- Covers a UHF stub antenna on top of a lunar lander against dust and knocks, without blocking its signal.
- Datum: the antenna's shoulder, 18 mm across, on its axis.
- Above the shoulder: an M12 × 1 male thread, 24 mm long, then a 3 mm rod up to 44 mm.
- The rod must not be touched.
- Height available: 200 mm above the datum.
- Loads: 7 g upright and 3 g sideways at launch.
- Vacuum, direct sunlight and deep cold.
- Eight a year, fitted by hand after the antenna.

The signal has to pass through it, so the cover is PTFE, which absorbs little at radio frequency and stands sunlight and cold. Eight a year are turned from bar, from both ends, with no mould.

It is a 60 mm ball on a conical neck that starts at the shoulder's 18 mm and runs into the ball. The top is 64 mm above the shoulder.

The cover screws straight onto the antenna. The thread is 26 mm deep for a 24 mm stud, so the neck seats on the shoulder first. PTFE is soft, and this long thread spreads the load: the cover weighs about 0.24 kg and pulls with only 17 N at 7 g. An 11 mm bore runs on to 50 mm, which leaves 4 mm round the rod and 6 mm above it.

The soft neck seats on the shoulder like a gasket. Without a vent, the air round the rod would leak out only slowly in vacuum, and thin air can arc when the antenna transmits. So a 2 mm hole is drilled level from the ball's side into the bore, 30 mm above the shoulder. That is clear of the thread, and at 24 mm long the hole lets in little dust.

The model, in CadQuery:

```python
"""Radome."""

from math import cos, radians, sin
import cadquery as cq

HUB_H = 32
BALL_D, BALL_Z, BALL_NECK_D, MAST_D, MAST_H, MAST_THREAD_L = 60, 72, 18, 12, 6, 24
BALL_VENT_D, BALL_VENT_Z = 2, 30  # lets the air out from round the rod; height above the shoulder, clear of the thread


def tapped(d, depth, pitch, drilled):
    """A blind thread, with its tap drill running on."""
    thread = cq.Workplane("XY").circle(d / 2).extrude(depth)
    drill = cq.Workplane("XY").circle((d - pitch) / 2).extrude(drilled)
    return thread.union(drill)


def radome_flank():
    """From the neck over the ball to its pole."""
    centre, radius = BALL_Z - HUB_H - MAST_H, BALL_D / 2
    return (
        cq.Workplane("XZ")
        .moveTo(BALL_NECK_D / 2, 0)
        .lineTo(radius * cos(radians(40)), centre - radius * sin(radians(40)))
        .threePointArc((radius, centre), (0, centre + radius))
    )


ball = radome_flank().lineTo(0, 0).close().revolve(360, (0, 0, 0), (0, 1, 0))
ball = ball.cut(tapped(MAST_D, MAST_THREAD_L + 2, 1, BALL_D - 10))

# from the bore out through one side
vent = cq.Workplane("XZ", origin=(0, 0, BALL_VENT_Z)).circle(BALL_VENT_D / 2).extrude(-BALL_D)
ball = ball.cut(vent)

result = ball
```
